Where two links of a robot arm meet, eight screw heads lie open in a groove round the seam. Something must cover them and keep dust and splashes out.

- Groove floor: 113.6 mm across. It runs 11.5 mm to one side of the seam, up to a shoulder. On the other side it runs 1.3 mm to a shoulder where the seam turns; at the two fixed seams it is a 1.2 mm land that then falls away.
- The seam itself is a gap of at most 0.2 mm.
- At three of the five seams the 1.3 mm side is a PTFE ring that turns against the rest, at up to 30 rpm. The cover must stay still on the wide side and seal on the ring with little drag.
- It is fitted by hand after the screws, over links 116 mm across, and comes off again for service.
- Oil and grease may reach it.
- 20,000 a year.

It has to pass over 116 mm and then grip 113.6 mm, so it must stretch. A plain ring of nitrile rubber does that and stands oil.

I mould it 112 mm inside. On its seat it is stretched by 1.4%, enough to hold it on the wide side; going over the link takes 3.6%. With a modulus of about 4 MPa it presses on the PTFE with only some 0.002 MPa, so the turning joint hardly feels it.

The ring is 12.3 mm wide in a groove of 12.8 mm. It starts 0.1 mm from the far shoulder and laps 0.9 mm over the seam, which leaves 0.4 mm to the turning shoulder. The wall is 2.1 mm thick.

A two-plate mould that parts at one edge leaves no flash line on the sealing bore.

CAD program (CadQuery, mm):

```python
"""Large band."""

import cadquery as cq

BAND_OUT, BAND_LAP, BAND_STRETCH = 1.3, 0.9, 0.0148
LIP = 56.8  # radius under the band
DEPTH = 11.5


def make_band(lip, depth):
    """Moulded smaller than its seat, and drawn unstretched."""
    inner, outer = round(lip * (1 - BAND_STRETCH), 1), lip + BAND_OUT
    foot, top = -depth + 0.1, BAND_LAP
    return cq.Workplane("XY").workplane(offset=foot).circle(outer).circle(inner).extrude(top - foot)


result = make_band(LIP, DEPTH)
```
